Each of a gripper's three soft fingers is bolted into a holder that tilts from 12 degrees inward to 25 outward, so 600 are needed a year. From its inner M3 pin, in a hub lug 15.7 mm wide with a 5.5 mm end radius, the outer M3 pin lies 25 mm outward at the same level, in a link whose fork is 20.5 mm wide with 6.8 mm free round the pin and ears of 6.2 mm radius outside it. The finger's root is 18 mm wide and starts 8.5 mm above the pins, its middle is 13 mm outward, it is 29 mm deep at 18 mm up with faces sloping 9 degrees, and two M3 screws cross it 13 mm up, at 3.4 and 22.6 mm outward; a jam gives a moment of 1.6 N m.

Three forks and lugs have to share one small block. The finger stands between two cheeks 18.2 mm apart and rests on a floor between them. The cheeks are 3.9 mm thick, for 26 mm overall. Split between two screws 19.2 mm apart, 1.6 N m is about 83 N a screw, or some 4 MPa in the holes.

Towards the axis the same cheeks run down past the hub's lug, 16.2 mm apart there. Outward, a single lug 20 mm wide with a 6.2 mm radius goes into the link. The cheeks are cut back in a slope above it, because the link's ears swing through that space.

PETG is printed upright on the flat underside, with supports under the cheeks' steps. Both pivots are drilled, the inner one in line through both cheeks. The inner pin's head and nut are sunk 3.1 mm, and the root's locknuts sit in shallow seats that stop them turning.

The part in CadQuery (millimetres):

```python
"""Holder."""

import math
import cadquery as cq

PIVOT_HOLE = 3.2
HEAD_BORE = 5.9
NUT_POCKET = 5.7
LEAD_IN, SCREW_TIP = 0.4, 1.2  # a screw stands two pitches or more out of its locknut
SIDE_PLAY, LUG_PLAY = 0.25, 0.6  # beside a lug in its fork, and round its end
ARM_W = 20
HUB_R = 5.5
HUB_W = 15.7
HOLDER_W, HOLDER_SPAN, HOLDER_R, HOLDER_TOP, HOLDER_SINK = 26, 25, 6.2, 18, 3.1
ROOT_MID, ROOT_D, ROOT_Z, ROOT_SLOPE = 13, 29, 8.5, 9
ROOT_HOLE_Z, ROOT_HOLE_PITCH, ROOT_HOLES = 13, 6.4, 4
ROOT_HOLE_X = [ROOT_MID + (k - (ROOT_HOLES - 1) / 2) * ROOT_HOLE_PITCH for k in range(ROOT_HOLES)]
ROOT_SCREW_X = (ROOT_HOLE_X[0], ROOT_HOLE_X[-1])
CHEEK_STEP = [(8, -HOLDER_R), (21.8, 8.4)]  # the cheek's edge, clear of the link's ear
CHEEK_TOE, CHEEK_ROUND, LUG_BACK = 9.5, 3, 15
CHEEK_NOSE = [(-3.6, 6.5), (-5.6, 1.5), (-5.6, -2.8), (-2.2, -HOLDER_R)]
FINGER_W = 18
FORK_W, HUB_FORK_W = FINGER_W + 0.2, HUB_W + 2 * SIDE_PLAY


def sin(degrees):
    return math.sin(math.radians(degrees))


def cos(degrees):
    return math.cos(math.radians(degrees))


def side(y):
    """A workplane at y, with x outward and y up; it faces -y."""
    return cq.Workplane("XZ", origin=(0, y, 0))


def hexagons(places, across_flats):
    """Hexagons with a corner up."""
    return cq.Sketch().push(places).regularPolygon(across_flats / 2 / cos(30), 6)


def pivot_bores(places, width, sink):
    """Holes along y, with the screw's head sunk at +y and its nut at -y."""
    bores = side(width / 2).pushPoints(places).circle(PIVOT_HOLE / 2).extrude(width)
    heads = side(width / 2).pushPoints(places).circle(HEAD_BORE / 2).extrude(sink)
    nuts = side(-width / 2).placeSketch(hexagons(places, NUT_POCKET)).extrude(-sink)
    return bores.union(heads).union(nuts)


def root_corners(z):
    """The finger's gripping face and its back at a height."""
    half = ROOT_D / 2 + (HOLDER_TOP - z) * math.tan(math.radians(ROOT_SLOPE))
    return (ROOT_MID - half, z), (ROOT_MID + half, z)


inner_top, outer_top = root_corners(HOLDER_TOP)
seat = root_corners(ROOT_Z)[1]
toe = root_corners(CHEEK_TOE)[1]

cheek = (
    side(HOLDER_W / 2)
    .polyline([*CHEEK_STEP, toe, outer_top, inner_top, *CHEEK_NOSE])
    .close()
    .extrude(HOLDER_W)
    .edges("|Y")
    .edges(cq.selectors.BoxSelector((-6, -1, -7), (-2, 1, ROOT_Z)))
    .fillet(CHEEK_ROUND)
)

# the lug that the link holds
heel = (HOLDER_SPAN + HOLDER_R * cos(LUG_BACK), HOLDER_R * sin(LUG_BACK))
arc_mid = (LUG_BACK - 90) / 2
lug = (
    side(ARM_W / 2)
    .moveTo(*heel)
    .lineTo(*seat)
    .lineTo(*toe)
    .lineTo(HUB_R, CHEEK_TOE)
    .lineTo(HUB_R, -HOLDER_R)
    .lineTo(HOLDER_SPAN, -HOLDER_R)
    .threePointArc((HOLDER_SPAN + HOLDER_R * cos(arc_mid), HOLDER_R * sin(arc_mid)), heel)
    .close()
    .extrude(ARM_W)
)

# room for the finger's root
root_room = (
    side(FORK_W / 2)
    .moveTo(ROOT_MID, ROOT_Z + HOLDER_TOP / 2)
    .rect(2 * ROOT_D, HOLDER_TOP)
    .extrude(FORK_W)
)

# room for the hub's lug
hub_room = (
    side(HUB_FORK_W / 2)
    .moveTo(HUB_R + LUG_PLAY - ROOT_D / 2, 0)
    .rect(ROOT_D, 2 * HOLDER_TOP)
    .extrude(HUB_FORK_W)
)

holder = cheek.union(lug).cut(root_room).cut(hub_room)
holder = (
    holder.edges()
    .filter(lambda e: abs(abs(e.Center().y) - FORK_W / 2) < 0.01 and e.Center().z > HOLDER_TOP - 0.01)
    .chamfer(LEAD_IN)
)
holder = (
    holder.edges()
    .filter(
        lambda e: abs(abs(e.Center().y) - HUB_FORK_W / 2) < 0.01
        and e.Center().x < 0
        and e.Center().z < ROOT_Z - 0.01
    )
    .chamfer(LEAD_IN)
)

# seats for the root's locknuts
nut_seats = (
    side(-HOLDER_W / 2)
    .placeSketch(hexagons([(x, ROOT_HOLE_Z) for x in ROOT_SCREW_X], NUT_POCKET))
    .extrude(-SCREW_TIP)
)
holes = (
    side(HOLDER_W / 2)
    .pushPoints([(HOLDER_SPAN, 0), *[(x, ROOT_HOLE_Z) for x in ROOT_HOLE_X]])
    .circle(PIVOT_HOLE / 2)
    .extrude(HOLDER_W)
)

result = holder.cut(nut_seats).cut(pivot_bores([(0, 0)], HOLDER_W, HOLDER_SINK)).cut(holes)
```
